Two of these carry a caster's load back to the body of a small outdoor robot, one on each side. Heights are below the underside of the steel nose floor, lengths ahead of the steel bulkhead.

The rib starts at the bulkhead, 73 mm from the centreline, where a tub wall continues behind it. It runs forward with 4.5° of toe-in. A 4 mm steel doubler lies against the floor between the two ribs, from 102 to 222 mm ahead, and the caster bolts to it.

The caster swivels fully round an axis 162 mm ahead. Its wheel is 190 mm in diameter and 50 mm wide, with the axle 139.5 mm down and 42 mm off the swivel axis. The wheel's top is therefore 44.5 mm down. Its fork stands higher, up to 22.5 mm down, and sweeps a radius of 52 mm between the ribs.

Worst load: 650 N rearward at the axle. Road spray reaches everything here. Yearly need: 400.

The rib has to be deep for the moment, yet the wheel sweeps underneath it. It is therefore 110.5 mm deep at the bulkhead, where the wheel never reaches that high, and rises to 36.5 mm over the wheel, which leaves 8 mm above the tyre. The fork turns between the ribs, 7 mm clear of each. Radii of 40 mm soften the two knees. It is 228 mm long, so the doubler is held along its whole edge.

At the shallow part the blow gives 650 N x 121 mm = 79 N m, or 39 N m per rib. With 2 mm sheet the section modulus is 2 x 36.5² / 6 = 444 mm³, so bending gives about 89 MPa. The push itself adds 325 N / 73 mm² = 4 MPa, which makes 93 MPa before the floor takes a share. S235 allows that and welds to floor, doubler and bulkhead. Bare, it would rust in the spray, so it is painted with the body after welding.

A flat laser-cut blank is enough. The floor's seam steadies its top edge, while the blow presses the free lower one; 36.5 mm deep and 2 mm thick, that edge would buckle only at about 0.85 x 190 000 x (2 / 36.5)² = 480 MPa. Having no bends, the same piece fits left and right.

The model, in OpenSCAD:

```openscad
// Nose rib. Carries the caster's doubler back to the bulkhead and the tub wall,
// clear of the swinging wheel. x runs forward from the bulkhead; z = 0 is the
// ground, 234.5 below the nose floor's underside.

$fn = 96;

SHEET = 2;
THIN = 1.5;
NOSE_FLOOR_Z = 236;
// lengths from the bulkhead
RIB_FOOT_Z = 124;
RIB_Z = 198;
RIB_KNEES = [95, 185];
RIB_L = 228;

function xy(p) = [p[0], p[1]];
function unit(v) = v / norm(v);

// The arc of radius r that rounds corner p between its neighbours a and b.
function arc(a, p, b, r) =
    let (
        u = unit(a - p),
        v = unit(b - p),
        angle = acos(u * v),
        centre = p + unit(u + v) * r / sin(angle / 2),
        from = p + u * r / tan(angle / 2) - centre,
        start = atan2(from[1], from[0]),
        sweep = sign(cross(-u, v)) * (180 - angle),
        steps = ceil($fn * abs(sweep) / 360)
    )
    [for (i = [0 : steps])
        centre + r * [cos(start + sweep * i / steps), sin(start + sweep * i / steps)]];

// A polygon; a corner's third number rounds it.
module outline(corners) {
    n = len(corners);
    polygon([
        for (i = [0 : n - 1])
            let (p = corners[i])
            each len(p) > 2
                ? arc(xy(corners[(i + n - 1) % n]), xy(p), xy(corners[(i + 1) % n]), p[2])
                : [p]
    ]);
}

top = NOSE_FLOOR_Z - THIN;

rotate([90, 0, 0])
    linear_extrude(height = SHEET, center = true)
        outline([
            [0, RIB_FOOT_Z],
            [10, RIB_FOOT_Z, 4],
            for (x = RIB_KNEES) [x, RIB_Z, 40],
            [RIB_L, top - 8, 3],
            [RIB_L, top],
            [0, top]
        ]);
```
